The deck divides a model-car servo: gears above, motor and potentiometer below. Heights are from its underside; y is from the case's middle.

- Case: 40 x 20 mm; cover joint at 3.3. The cover's room is 17.6 x 37.6 mm with 1° draft, less a 4 mm boss round each screw. The band below has 1.5 mm walls. Four 2 mm screws pass at x ±7.5, y ±17.5. Both joints keep out water.
- Motor, y -9.05: pilot 4.2 x 1 mm, M1.6 screws at x ±5, 3.84 mm pinion at 2.45 to 4.25.
- Gear 1, y -0.5: 2 mm pin, 130 N; its 14.46 mm wheel starts at 2.85, meshes with the motor pinion and drops in from above.
- Gear 2, y -9.5: 2 mm pin from 6.5 up, 40 N; its 6.6 mm hollow spans 4.15 to 8.65.
- Output bearing, y 10: 6 mm bore, 4.3 to 6.8, 240 N.
- Potentiometer, y 10: face at -1.5, 4 mm bush, 3 mm shaft upward, screws at x ±6.3.
- 20,000 a year.

Everything on both sides must line up, so one PA6-GF30 moulding carries it all.

The output bearing sits on a 5.99 mm post, hollow for the potentiometer's shaft. The plate is only 2.2 mm thick, so a cross beam runs above and below it at the post. Together they are 5.5 mm deep, about 15 times as stiff as the plate for the same width. Three ribs brace the post toward the end wall.

Gear 2's pin stands above the motor pinion. A 6.2 mm tower therefore surrounds the pinion and holds the pin in a 2.1 mm deep press seat, with 0.2 mm to the gear's hollow. A flat on the tower lets gear 1's wheel pass by 0.1 mm and opens the pinion to it.

Gear 1's pin stands in a 5.5 mm brass bush, moulded in, which spreads its load on the nylon.

A 2.5 mm spigot, 0.04 mm tight, registers the cover. Six lugs locate the band, and a groove 0.38 mm deep in each joint face takes a 0.5 mm O-ring.

CAD program (CadQuery, mm):

```python
"""Deck. Here z = 0 is the underside of the whole case, 19.9 below the deck's own."""

import math
import cadquery as cq


class Gear:
    def __init__(self, module, teeth, shift):
        self.module, self.teeth, self.shift = module, teeth, shift


class Bush:
    def __init__(self, d, length, boss_d):
        self.d, self.length, self.boss_d = d, length, boss_d


LENGTH, WIDTH, CORNER_R = 40, 20, 1
DRAFT = 1
CAP_H, BAND_H, DECK_H = 5.5, 14.4, 3.3
DECK_Z = CAP_H + BAND_H
SEAM_Z = CAP_H + BAND_H + DECK_H
GROOVE_INSET = 0.42
GROOVE_W = 0.62
GROOVE_DEPTH = 0.38
SCREW_X, SCREW_Y = 7.5, 17.5
SCREW_HOLE_D = 2.2
SCREW_BOSS_R = 2
PILOT_D = 1.7
SCREW_PLACES = [(sx * SCREW_X, sy * SCREW_Y) for sx in (-1, 1) for sy in (-1, 1)]
LUG_T, LUG_H, LUG_PLAY = 0.9, 1.5, 0.15  # lugs that locate cap and deck in the band
SIDE_LUG_Y, SIDE_LUG_L, END_LUG_X, END_LUG_L = -1, 1.6, 4.6, 1.2
LEAD_IN, FLOOR_R, PLAY = 0.3, 0.3, 0.1
SHIFT = 0.4
MOTOR_PINION, WHEEL_1 = Gear(0.3, 10, SHIFT), Gear(0.3, 47, -SHIFT)
PINION_2, WHEEL_3 = Gear(0.4, 11, SHIFT), Gear(0.4, 34, -SHIFT)
PINION_3, OUTPUT_WHEEL = Gear(0.5, 10, SHIFT), Gear(0.5, 32, -SHIFT)
OUTPUT_Y = 10
CENTRE_Y = OUTPUT_Y - PINION_3.module * (PINION_3.teeth + OUTPUT_WHEEL.teeth) / 2
TOWER_Y = CENTRE_Y - PINION_2.module * (PINION_2.teeth + WHEEL_3.teeth) / 2
MOTOR_Y = CENTRE_Y - MOTOR_PINION.module * (MOTOR_PINION.teeth + WHEEL_1.teeth) / 2
WHEEL_1_W, WHEEL_2_W, WHEEL_3_W, OUTPUT_W = 1, 1.5, 2.2, 4  # face widths
WHEEL_GAP = 0.3
PINION_1_W, PINION_3_W = WHEEL_2_W + 2 * WHEEL_GAP, OUTPUT_W + 2 * WHEEL_GAP
PRESS, END_PLAY, EDGE_BREAK = 0.02, 0.05, 0.1
HAT_H = 6
HAT_TOP_T = 1.5
PIN_D = 2
TOWER_PIN_L = 7.8
PIN_FLOAT = 0.2
CENTRE_BUSH, TOWER_BUSH = Bush(5.5, 2, 8.5), Bush(3.5, 1.6, 6)  # the centre bush puts 13 MPa on the deck's nylon at stall; the tower bush is in the cover
BUSH_PROUD = 0.15
SEAT_FLOOR = 0.8
DECK_BUSH_Z = DECK_Z + SEAT_FLOOR
GEAR_1_Z = DECK_BUSH_Z + CENTRE_BUSH.length + END_PLAY
GEAR_3_Z = GEAR_1_Z + WHEEL_1_W + PINION_1_W + END_PLAY
WHEEL_3_Z = GEAR_3_Z + PINION_3_W
COVER_BUSH_Z = WHEEL_3_Z + WHEEL_3_W + 2 * END_PLAY
GEAR_2_Z = GEAR_1_Z + WHEEL_1_W + WHEEL_GAP
PINION_2_Z = GEAR_2_Z + HAT_H - HAT_TOP_T
TOWER_TOP, TOWER_PIN_Z = PINION_2_Z - END_PLAY, COVER_BUSH_Z + TOWER_BUSH.length - PIN_FLOAT - TOWER_PIN_L
BEARING_BORE = 6
BEARING_W = 2.5
INNER_RING_D = 7.2
BEARING_PLAY = 0.01
LOWER_BEARING_Z = 24.2
WALL = 1.2
PLATE_T, SPIGOT_T, SPIGOT_H, SPIGOT_LEAD, SPIGOT_PRESS = 2.2, 0.9, 2.5, 0.5, 0.04
BEAM_T, RIB_T, RIB_TOP, GEAR_ROOM = 2.4, 1.5, 23.9, 0.15  # beam and ribs that brace the bearing post
TOWER_D, TOWER_ROOM_TOP = 6.2, 24.9
POST_TOP = LOWER_BEARING_Z + BEARING_W - 2 * END_PLAY
POT_PAD_D, POT_PAD_H, POT_BOSS_D = 4, 1.5, 7.2
BAND_WALL = 1.5
DIE_R = 0.4
MOTOR_PILOT_D = 4.2
MOTOR_PILOT_H = 1
MOTOR_SCREW_X = 5
MOTOR_HOLE_D = 1.8
POT_SCREW_X = 6.3
POT_BUSH_D = 4
POT_BUSH_H = 2.5
POT_SHAFT_D = 3
POT_Z = DECK_Z - POT_PAD_H


def level(z, y=0):
    return cq.Workplane("XY", origin=(0, y, z))


def tip_d(gear):
    return gear.module * (gear.teeth + 2 + 2 * gear.shift)


def case_outline():
    return cq.Sketch().rect(WIDTH, LENGTH).vertices().fillet(CORNER_R)


def room_outline(wall, boss_r=SCREW_BOSS_R):
    """The inside of a case piece, with a screw boss blended into each corner."""
    return (
        cq.Sketch()
        .rect(WIDTH - 2 * wall, LENGTH - 2 * wall)
        .push(SCREW_PLACES)
        .circle(boss_r, mode="s")
        .reset()
        .clean()
        .vertices()
        .fillet(DIE_R)
    )


def round_the_screws(inset):
    """An outline that follows the case and passes outside the four screws."""
    return (
        cq.Sketch()
        .rect(WIDTH - 2 * inset, LENGTH - 2 * inset)
        .vertices()
        .fillet(WIDTH / 2 - SCREW_X - inset)
    )


def groove(z):
    outer = level(z).placeSketch(round_the_screws(GROOVE_INSET)).extrude(GROOVE_DEPTH)
    inner = level(z).placeSketch(round_the_screws(GROOVE_INSET + GROOVE_W)).extrude(GROOVE_DEPTH)
    return outer.cut(inner)


def lugs(z):
    """Six lugs that bear on the band's inside."""
    reach = BAND_WALL + LUG_PLAY + LUG_T / 2
    side_x, end_y = WIDTH / 2 - reach, LENGTH / 2 - reach
    return (
        level(z)
        .pushPoints([(-side_x, SIDE_LUG_Y), (side_x, SIDE_LUG_Y)])
        .rect(LUG_T, SIDE_LUG_L)
        .pushPoints([(sx * END_LUG_X, sy * end_y) for sx in (-1, 1) for sy in (-1, 1)])
        .rect(END_LUG_L, LUG_T)
        .extrude(-LUG_H)
    )


def seat(d, depth, lead_in=LEAD_IN):
    """A blind seat from z = 0 up, with a lead-in at its mouth."""
    return (
        cq.Workplane("XZ")
        .polyline([(0, 0), (d / 2 + lead_in / 2, 0), (d / 2, lead_in), (d / 2, depth), (0, depth)])
        .close()
        .revolve(360, (0, 0, 0), (0, 1, 0))
    )


def pinion_room():
    """The motor's pilot seat, and the room for its pinion, which opens through the tower's flat toward wheel 1."""
    room = (
        level(DECK_Z + MOTOR_PILOT_H, MOTOR_Y)
        .circle((MOTOR_PILOT_D + PRESS) / 2)
        .extrude(TOWER_ROOM_TOP - DECK_Z - MOTOR_PILOT_H, taper=DRAFT / 2)
    )
    return room.union(seat(MOTOR_PILOT_D + PRESS, MOTOR_PILOT_H).translate((0, MOTOR_Y, DECK_Z)))


floor, spigot_top, wheel_r = DECK_Z + PLATE_T, SEAM_Z + SPIGOT_H, tip_d(WHEEL_1) / 2
boss_top = DECK_BUSH_Z + CENTRE_BUSH.length - BUSH_PROUD
pot_screws = [(-POT_SCREW_X, 0), (POT_SCREW_X, 0)]

deck = level(DECK_Z).placeSketch(case_outline()).extrude(DECK_H, taper=DRAFT)

# Spigot, tight on the cover's four walls and clear of its screw bosses
spigot = (
    level(SEAM_Z)
    .placeSketch(room_outline(WALL - SPIGOT_PRESS / 2, SCREW_BOSS_R + LUG_PLAY))
    .extrude(SPIGOT_H - SPIGOT_LEAD, taper=DRAFT)
    .faces(">Z")
    .wires()
    .toPending()
    .extrude(SPIGOT_LEAD, taper=25)
)
room = (
    level(spigot_top)
    .placeSketch(room_outline(WALL + SPIGOT_T, SCREW_BOSS_R + LUG_PLAY + SPIGOT_T))
    .extrude(floor - spigot_top, taper=DRAFT)
    .faces("<Z")
    .edges()
    .fillet(FLOOR_R)
)
deck = deck.union(spigot).cut(room)

# Post for the lower bearing, braced above the plate by a beam and three ribs; its foot clears wheel 1
deck = deck.union(level(floor, OUTPUT_Y).rect(WIDTH - 2 * WALL - SPIGOT_T, BEAM_T).extrude(RIB_TOP - floor))
deck = deck.union(level(floor, OUTPUT_Y).pushPoints(pot_screws).circle(POT_PAD_D / 2).extrude(RIB_TOP - floor))
for angle in (45, 90, 135):
    rib = cq.Workplane("XY").box(
        LENGTH / 2 - OUTPUT_Y - WALL - SPIGOT_T / 2, RIB_T, RIB_TOP - floor, centered=(False, True, False)
    )
    deck = deck.union(rib.rotate((0, 0, 0), (0, 0, 1), angle).translate((0, OUTPUT_Y, floor)))
post = (
    level(floor, OUTPUT_Y)
    .circle((BEARING_BORE - BEARING_PLAY) / 2)
    .extrude(POST_TOP - floor)
    .faces(">Z")
    .edges()
    .chamfer(LEAD_IN)
)
deck = (
    deck.union(level(floor, OUTPUT_Y).circle(INNER_RING_D / 2).extrude(LOWER_BEARING_Z - floor))
    .union(post)
    .cut(level(boss_top - GEAR_ROOM, CENTRE_Y).circle(wheel_r + GEAR_ROOM).extrude(LOWER_BEARING_Z - floor))
)

# Boss round the centre bush
deck = deck.union(level(floor, CENTRE_Y).circle(CENTRE_BUSH.boss_d / 2).extrude(boss_top - floor))
deck = deck.cut(level(DECK_BUSH_Z, CENTRE_Y).circle(CENTRE_BUSH.d / 2).extrude(CENTRE_BUSH.length))

# Tower for gear 2's pin; wheel 1 drops past its flat, which lies on the pin's unloaded side
flat_y = CENTRE_Y - wheel_r - PLAY
flat_x = math.sqrt((TOWER_D / 2) ** 2 - (flat_y - TOWER_Y) ** 2)
tower = (
    level(floor)
    .moveTo(-flat_x, flat_y)
    .threePointArc((0, TOWER_Y - TOWER_D / 2), (flat_x, flat_y))
    .close()
    .extrude(TOWER_TOP - floor, taper=DRAFT / 2)
    .faces(">Z")
    .edges("<Y")
    .chamfer(LEAD_IN)
)
pin_seat = seat(PIN_D - PRESS / 2, TOWER_TOP - TOWER_PIN_Z, 2 * EDGE_BREAK).rotate((0, 0, 0), (1, 0, 0), 180)
deck = deck.union(tower).cut(pin_seat.translate((0, TOWER_Y, TOWER_TOP))).cut(pinion_room())

# Beam, rib, boss and pads under the post, on which the potentiometer lies
pot_outline = (
    cq.Sketch()
    .circle(POT_BOSS_D / 2)
    .rect(2 * POT_SCREW_X, BEAM_T)
    .rect(RIB_T, LENGTH - 2 * (OUTPUT_Y + BAND_WALL + LUG_PLAY))
    .push(pot_screws)
    .circle(POT_PAD_D / 2)
    .reset()
    .clean()
)
deck = (
    deck.union(level(POT_Z, OUTPUT_Y).placeSketch(pot_outline).extrude(POT_PAD_H))
    .cut(seat(POT_BUSH_D + PRESS, POT_BUSH_H + PLAY).translate((0, OUTPUT_Y, POT_Z)))
    .cut(level(POT_Z, OUTPUT_Y).circle(POT_SHAFT_D / 2 + PLAY).extrude(POST_TOP - POT_Z))
)
for x, y in pot_screws:
    deck = deck.cut(seat(PILOT_D, RIB_TOP - POT_Z).translate((x, OUTPUT_Y + y, POT_Z)))

# Lugs, seal grooves and screw holes
deck = deck.union(lugs(DECK_Z).faces("<Z").edges().chamfer(LEAD_IN * 2 / 3))
deck = deck.cut(groove(DECK_Z)).cut(groove(SEAM_Z - GROOVE_DEPTH))
deck = deck.cut(
    level(DECK_Z, MOTOR_Y)
    .pushPoints([(-MOTOR_SCREW_X, 0), (MOTOR_SCREW_X, 0)])
    .circle(MOTOR_HOLE_D / 2)
    .extrude(PLATE_T)
)
for x, y in SCREW_PLACES:
    deck = deck.cut(seat(SCREW_HOLE_D, DECK_H, EDGE_BREAK).translate((x, y, DECK_Z)))

result = deck
```
